Close the open back of a robot's base, and carry its two cable sockets and a small circuit board. Take y across and z up from the pedestal's face, on the centre line of the joint. The base ends there in an arch 201 mm high, 140 wide where its curve springs and 147 at the foot, with M4 threads at (y, z) 0, 192; ±53, 100 and ±53, 16. The power socket at −19, 46 needs a Ø34 bore and four M3 on Ø44; the signal socket at 26, 46 needs Ø20 and four M3 on Ø29. Both reach 9 mm in from the face that they are screwed to. The 76 × 46 mm board, centred at 0, 102, has M3 holes at ±34, ±19 from its middle. Sockets and cover must be earthed through an M4 stud. People tug the plugs with up to 100 N, and the shop is splashed. The yearly number is 1,000.

The cover has to earth the sockets and stand tugged plugs, so it is metal: A356, sand cast over one core and milled from both sides.

Its arch continues the base's outline and narrows toward the back, where a flat panel is milled for the sockets. The panel is 6 mm thick, enough for the M3 threads. These run right through, so the sockets' screws go in with thread-locking compound, which keeps splashes out. The other walls are 4.5 mm, measured square to the length of the cover. That alone would leave only 3 mm where the crown slopes steeply down to the panel, which sand casting may not fill. So the core's crown drops by another 2.5 mm at the panel, fading out toward the joint, and leaves 4.4 mm there.

Sides and pillars have draft. The screw bosses inside are 86 mm long, and the core would drag on straight ones in its box. They have 1°, which makes them 1.5 mm thicker at the panel.

Four pillars cast on the inside lift the board clear of the panel. A fifth carries the earth stud, on a milled seat that stays bare.

The screw heads bear 17 mm behind the joint, on thick bosses. Cast flutes lead to the four lower ones, so a straight driver reaches them past the bulging sides; the top one is sunk. The rim is milled flat for a sheet gasket.

The model, in CadQuery:

```python
"""Rear cover. y and z are the brief's; x = 0 lies 122 inside the base from the joint, and the cover reaches toward -x."""

import math
import cadquery as cq

REAR_COVER_ARCHES = ((-121, 70, 2, 201), (-150, 69, 3, 192), (-182, 66, 5, 179), (-203, 61, 7, 165), (-216, 54, 9, 149))
ARCH_RISE = 68
CORE_DROPS = (0, 0, 0.5, 2, 3.2)  # the core's crown lies so much lower at each arch, which keeps the wall thick where it slopes: 2.5 at the panel
DRAFT = 0.025  # slope of the arches' sides, which spread toward the foot
STOCK = 1.5  # on cast faces that are machined
WALL = 4.5
GASKET = 0.7
REAR_FACE = -122
SOCKET_FACE, BOARD_FACE = -214.5, -203
COVER_EARTH = (-42, 68)  # the rear cover's own stud (y, z)
POWER_SOCKET, SIGNAL_SOCKET = (-19, 46), (26, 46)
BOARD_W = 76
BOARD_H = 46
BOARD_Z = 102
PITCH = {3: 0.5, 4: 0.7}


def vault(arches, wall=0):
    """A solid along x through arches with drafted sides and an elliptic top."""
    wires = []
    for x, half, bottom, top in arches:
        half, bottom, spring = half - wall, bottom + wall, top - ARCH_RISE
        foot = half + DRAFT * (spring - bottom)
        arc = [(half * math.cos(t), spring + (ARCH_RISE - wall) * math.sin(t)) for t in (k * math.pi / 10 for k in range(11))]
        wires.append(
            cq.Workplane("YZ", origin=(x, 0, 0))
            .spline(arc, tangents=[(-DRAFT, 1), (-DRAFT, -1)])
            .lineTo(-foot, bottom)
            .lineTo(foot, bottom)
            .close()
            .val()
        )
    return cq.Workplane(obj=cq.Solid.makeLoft(wires))


def block(xs, ys, zs):
    """A box between two values on each axis."""
    low, high = zip(xs, ys, zs)
    return cq.Workplane("XY", origin=low).box(*(b - a for a, b in zip(low, high)), centered=False)


def drafted(x, length, centre, width, height, r, taper):
    """A rounded rectangle drawn out along x, which narrows by taper degrees."""
    inset = abs(length) * math.tan(math.radians(taper))
    near, far = (cq.Sketch().rect(width - 2 * i, height - 2 * i).vertices().fillet(r - i) for i in (0, inset))
    return (
        cq.Workplane("YZ", origin=(x, *centre))
        .placeSketch(near, far.moved(cq.Location(cq.Vector(0, 0, length))))
        .loft()
    )


def rods(x, spots, d, length):
    """Cylinders along x from spots (y, z)."""
    return cq.Workplane("YZ", origin=(x, 0, 0)).pushPoints(spots).circle(d / 2).extrude(length)


def taps(x, spots, d, depth):
    """Threaded holes, whose core is drilled two pitches deeper."""
    core = rods(x, spots, d - PITCH[d], depth + math.copysign(2 * PITCH[d], depth))
    return rods(x, spots, d, depth).union(core)


def ring(centre, pcd):
    """Four spots on a bolt circle, on its diagonals."""
    a = pcd / 2 * math.cos(math.radians(45))
    return [(centre[0] + u * a, centre[1] + v * a) for u in (1, -1) for v in (1, -1)]


REAR_SCREWS = ((0, 192), (53, 100), (-53, 100), (53, 16), (-53, 16))  # (y, z)
BOSS_DRAFT = 1  # degrees, on the bosses round them, so that the core leaves its box
REAR_RIM = REAR_FACE - GASKET
REAR_GRIP, REAR_FLUTE = 17, 9.5  # under the screws' heads; the width of the cast flutes that lead to the lower ones
BOARD_HOLES = [(u * (BOARD_W / 2 - 4), BOARD_Z + v * (BOARD_H / 2 - 4)) for u in (1, -1) for v in (1, -1)]


def rear_cover_outside():
    shape = vault(REAR_COVER_ARCHES)
    for y, z in REAR_SCREWS[1:]:
        out, down = math.copysign(15, y), 10 * (z < 20)
        shape = shape.cut(
            drafted(
                REAR_RIM - REAR_GRIP - STOCK, -80, (y + out, z - down),
                2 * abs(out) + REAR_FLUTE, 2 * down + REAR_FLUTE, 4.5, -1.2,
            )
        )
    return shape


def rear_cover_room():
    core = [(x, half, bottom, top - drop) for (x, half, bottom, top), drop in zip(REAR_COVER_ARCHES, CORE_DROPS)]
    room = vault(((-110, 70.5, 2, 204), *core), WALL).intersect(block((SOCKET_FACE + 6, -100), (-80, 80), (0, 210)))
    for y, z in REAR_SCREWS:  # a boss round each screw, and on out to the wall; at the rim its radius is 7, or 10 for the lower ones
        r = 7 + 3 * (y != 0) + (REAR_RIM - SOCKET_FACE) * math.tan(math.radians(BOSS_DRAFT))
        up = 10 * (y == 0) - 10 * (z < 20)
        room = room.cut(
            drafted(
                SOCKET_FACE, -105 - SOCKET_FACE, (1.2 * y, z + up / 2),
                0.4 * abs(y) + 2 * r, 2 * r + abs(up), r - 0.5, BOSS_DRAFT,
            )
        )
    for d, spots in ((12, BOARD_HOLES), (14, [COVER_EARTH])):
        r, length = d / 2 - 1, 9 + STOCK
        for y, z in spots:
            room = room.cut(
                cq.Solid.makeCone(r, r - 0.05 * length, length, cq.Vector(BOARD_FACE - 9, y, z), cq.Vector(1, 0, 0))
            )
    return cq.Workplane(obj=max(room.solids().vals(), key=lambda s: s.Volume()))


result = (
    rear_cover_outside()
    .cut(rear_cover_room())
    # rim
    .cut(block((REAR_RIM, REAR_RIM + 4), (-80, 80), (-4, 208)))
    # board seats
    .cut(rods(BOARD_FACE, BOARD_HOLES, 12, 2))
    # earth seat: it stays bare
    .cut(rods(BOARD_FACE, [COVER_EARTH], 14, 2))
    # socket face
    .cut(block((SOCKET_FACE - 4, SOCKET_FACE), (-64, 64), (0, 156)))
    # screw seats
    .cut(rods(REAR_RIM - REAR_GRIP, REAR_SCREWS, 8, -28))
    # power and signal socket bores
    .cut(rods(SOCKET_FACE, [POWER_SOCKET], 34, 8))
    .cut(rods(SOCKET_FACE, [SIGNAL_SOCKET], 20, 8))
    # screw holes
    .cut(rods(REAR_RIM, REAR_SCREWS, 4.5, -(REAR_GRIP + 2)))
    # board, earth and socket screws
    .cut(taps(BOARD_FACE, BOARD_HOLES, 3, -6))
    .cut(taps(BOARD_FACE, [COVER_EARTH], 4, -6.5))
    .cut(taps(SOCKET_FACE, ring(POWER_SOCKET, 44) + ring(SIGNAL_SOCKET, 29), 3, 7.5))
)
```
